The pinion shaft of our spindle drive sits in the hollow output shaft of a worm reducer. One M8 × 20 screw in the end of the pinion shaft pulls the two together. Your part goes between that screw and the hollow shaft.

Take the end face of the hollow shaft as datum. The hollow shaft is 40 mm outside and 25 mm inside, and it turns. The reducer's fixed casing is level with its end and starts at 40.1 mm diameter. The pinion shaft ends 1 mm inside. Under the screw's head goes a conical spring washer, 18 mm outside and 2 mm thick when flat. The screw needs at least 10 mm of thread in the shaft.

The gears are spur gears, so only the screw's own pull acts here. 30 a year.

The screw's spring washer is 18 mm wide and the hollow shaft is open to 25 mm, so a stiff disc has to bridge the step.

It is a plain ring, laser-cut from 5 mm S235 and blackened. The outside is 36 mm. That bears on the hollow shaft from 25 to 36 mm, and stays 2 mm inside its edge, so the turning ring cannot rub on the fixed casing. The 9 mm hole clears the M8 screw.

Thickness is a balance. The ring is bent between the spring washer and the shaft, and thin sheet would dish. But each millimetre costs thread: 20 − 2 − 5 − 1 leaves 12 mm in the pinion shaft, which is one and a half diameters. Since the ring bears on the hollow shaft and not on the pinion's end, the pull goes where it should.

The part in OpenSCAD (millimetres):

```openscad
// Pinion washer. The hollow shaft's end face is at z = 129 (PINION_END); the shaft runs from there towards +z, and the screw's head is on the -z side.

$fn = 96;

CLEAR_8 = 9;
REDUCER_W = 106;
REDUCER_X = 235;
PINION_END = REDUCER_X - REDUCER_W;
eps = 0.01;


module ring(bore, d, zs) {
    translate([0, 0, zs[0]])
        difference() {
            cylinder(d = d, h = zs[1] - zs[0]);
            translate([0, 0, -eps])
                cylinder(d = bore, h = zs[1] - zs[0] + 2 * eps);
        }
}


ring(CLEAR_8, 36, [PINION_END - 5, PINION_END]);
```
